Two motors sit in a bay in the side of a robot's forearm. This lid closes the bay and comes off for service. Lengths run forward from the rear pair of screws, widths from the forearm's centreline.

- Seat: flat and milled, with a 0.8 mm rubber gasket between.
- Threads in the seat: M4 at 0 and 129, both ±60 wide, and at 255, ±53 wide.
- Opening to be closed: from 6 to 223 long, up to ±58 wide.
- The forearm dips into bins of bagged goods, so nothing on the lid may catch or cut them.
- Protection IP54, against dust and splashes. No load beyond knocks and the gasket's pressure.
- 1,500 a year.

The lid has to press a gasket evenly and slide past bags. I make it a shallow dome, 14 mm high, 287 long and 129 wide, narrowing toward the front with the screw pattern. The sides slope inward all round, which sheds bags and also lets the casting leave its die.

Gravity die casting in A356 gives a smooth skin and a wall of 4 mm at the crown. A folded sheet lid would need its corners closed and dressed.

The rim is faced flat for the gasket. At each screw a Ø13 seat is cut down to 3 mm above the joint, for the head of an M4 screw. The seats break out through the sloping side, where cap heads, 7 mm across and 4 high, would stand 1 to 2 mm proud and catch the bags. So the screws have button heads, 7.6 across and 2.2 high, which keep within the slope to about 0.1 mm. The edges where the seats' walls break out could cut a bag as the mill leaves them, and tumbling takes off only a few tenths, so a hand burr first rounds them to 1 mm. The outer edge of each seat's floor lies only 0.2 mm beyond the head, so the burr spares it and the tumbling alone breaks it. Both are finishing work, called for by a note on the drawing; the model shows the edges as milled. Inside, an Ø18 boss surrounds the seat of each of the two middle screws; without it the cutter would leave a wall of less than 1 mm beside the hollow. Tumbling rounds the edges that hands and bags touch, before painting.

The model, in CadQuery:

```python
"""Forearm cover. x runs forward, with the rear pair of screws at x = 481; y = 0 is the forearm's centreline; the joint lies in z = 0, with the crown up."""

import math
import cadquery as cq

COVER_X = (468, 755)
COVER_CROWN = 14
COVER_ROWS = [(0, 0, 0, 0), (5, 4, 5, 1), (10, 16, 28, 5), (COVER_CROWN, 34, 62, 20)]  # height; how far the rear, the front and the edges draw in
COVER_SCREWS = [(x, side * z) for x, z in ((481, 60), (610, 60), (736, 53)) for side in (-1, 1)]
COVER_BOSS = 18  # round each screw's seat; only those of the middle pair reach the hollow
CLEAR = {2.5: 2.9, 3: 3.4, 4: 4.5, 5: 5.5, 6: 6.6, 8: 9, 10: 11}


def tan(degrees):
    return math.tan(math.radians(degrees))


def flipped(points):
    """The same places, seen from the other side of their plane."""
    return [(p[0], -p[1], *p[2:]) for p in points]


def outline(points):
    """A wire round corners (x, y, radius)."""
    edges, ends = [], []
    for k, (x, y, r) in enumerate(points):
        here = cq.Vector(x, y)
        a, b = ((cq.Vector(*points[j % len(points)][:2]) - here).normalized() for j in (k - 1, k + 1))
        half = a.getAngle(b) / 2
        start, end = here + a * (r / math.tan(half)), here + b * (r / math.tan(half))
        middle = here + (a + b).normalized() * (r / math.sin(half) - r)
        edges.append(cq.Edge.makeThreePointArc(start, middle, end))
        ends.append((start, end))
    edges += [cq.Edge.makeLine(p[1], q[0]) for p, q in zip(ends, ends[1:] + ends[:1])]
    return cq.Wire.assembleEdges(edges)


def evened(rows, count):
    """Rows at even steps, on curves that pass through the given ones without overshoot."""
    steps = [math.hypot(b[0] - a[0], max(abs(v - u) for u, v in zip(a[1:], b[1:]))) for a, b in zip(rows, rows[1:])]
    rates = [[(v - u) / h for u, v in zip(a, b)] for a, b, h in zip(rows, rows[1:], steps)]
    slopes = [rates[0], *([2 * p * q / (p + q) if p * q > 0 else 0 for p, q in zip(a, b)] for a, b in zip(rates, rates[1:])), rates[-1]]
    out = []
    for i in range(count):
        s, k = i * sum(steps) / (count - 1), 0
        while k < len(steps) - 1 and s > steps[k]:
            s, k = s - steps[k], k + 1
        t, h = s / steps[k], steps[k]
        out.append([(1 + 2 * t) * (1 - t) ** 2 * a + t * (1 - t) ** 2 * h * p + t * t * (3 - 2 * t) * b + t * t * (t - 1) * h * q
                    for a, b, p, q in zip(rows[k], rows[k + 1], slopes[k], slopes[k + 1])])
    return out


def cover_outline(rear=0, front=0, edge=0, r=9):
    x0, x1 = COVER_X[0] + rear, COVER_X[1] - front
    lower = [(x0, edge - 64.5, r), (min(698, x1 - 30), edge - 64.5, 60), (x1, edge - 54.5 - front / 9, r)]
    return lower + flipped(lower[::-1])


def lofted(rows, ruled=False):
    """A solid through the cover's outlines at rows of (height, rear, front, edge)."""
    wires = [outline(cover_outline(*row)).moved(cq.Location((0, 0, z))) for z, *row in rows]
    return cq.Workplane(obj=cq.Solid.makeLoft(wires, ruled))


def cover_skin():
    return lofted(evened(COVER_ROWS, 9))


def cover_room():
    room = lofted([(-4, 18, 30, 10.5), (5, 20, 34, 11.5), (COVER_CROWN - 4, 36, 64, 22)], ruled=True)
    boss = cq.Solid.makeCone(COVER_BOSS / 2, COVER_BOSS / 2 + COVER_CROWN * tan(3), COVER_CROWN)
    for x, y in COVER_SCREWS:
        room = room.cut(cq.Workplane(obj=boss.moved(cq.Location((x, y, -4)))))
    return room


# The seats take M4 button heads; after milling, a hand burr rounds the edges where their walls break out to 1
screws = cq.Workplane("XY").pushPoints(COVER_SCREWS).circle(CLEAR[4] / 2).extrude(4)
screw_seats = cq.Workplane("XY").workplane(offset=3).pushPoints(COVER_SCREWS).circle(13 / 2).extrude(COVER_CROWN - 3)

result = cover_skin().cut(cover_room()).cut(screws).cut(screw_seats)
```
